A sheet cover runs along the top of a steel beam, and at one point two oil pipes cross above it. We need the support that carries the cover there.

- The beam's top flange is flat and 220 mm wide. The cover's underside lies 60 mm above it, and the cover is 3 mm thick.
- The pipes are 15 mm in diameter and run along the beam, 17 mm either side of its centreline. Their undersides are 9.5 mm above the cover.
- The cover's screws must be reachable from above with the pipes in place.
- Carriages slide past on both sides; keep within 100 mm of the centreline.
- Load: the cover, and a man's boot.
- Outdoors, with vibration. 20 a year.

The pipes decide where the screws go. Each pipe covers the strip from 9.5 to 24.5 mm off the centreline, so a screw there couldn't be reached. I put two M8 threads 40 mm off centre. A 14 mm button head then starts at 33 mm, 8.5 mm clear of the pipe.

The post is a piece of S355 flat bar, 100 × 30 mm and 60 mm high, sawn to length and welded to the flange. At 100 mm it leaves 6 mm of steel outside each thread and stays 50 mm clear of the carriages. The threads are 20 mm deep, more than a 16 mm screw needs through a 3 mm sheet. They are masked when the beam is painted.

The part in CadQuery (millimetres):

```python
"""Pipe post."""

from math import radians, tan
import cadquery as cq

COARSE = {8: 1.25, 10: 1.5, 12: 1.75, 16: 2, 20: 2.5}
TAP_DEPTH = 20  # blind M8 threads
POST = (100, 30, 60)
PIPE_POST_SCREW_X = 40
BOTH = (1, -1)


def blind(d, depth):
    return cq.Workplane("XY").circle(d / 2).extrude(-depth)


def drilled(d, depth):
    """A blind hole that ends in the drill's point."""
    tip = d / 2 / tan(radians(59))
    return (
        cq.Workplane("XZ")
        .polyline([(0, 0), (d / 2, 0), (d / 2, -depth), (0, -depth - tip)])
        .close()
        .revolve(360, (0, 0), (0, 1))
    )


def tapped(size, depth, pitch=None):
    pitch = pitch or COARSE[size]
    return blind(size, depth).union(drilled(tap_drill(size, pitch), depth + 3 * pitch))


def tap_drill(size, pitch):
    return round(size - pitch + 0.01, 1)


def post(screw_x):
    part = cq.Workplane("XY").box(*POST, centered=(True, True, False))
    for s in BOTH:
        part = part.cut(tapped(8, TAP_DEPTH).translate((s * screw_x, 0, POST[2])))
    return part


result = post(PIPE_POST_SCREW_X)
```
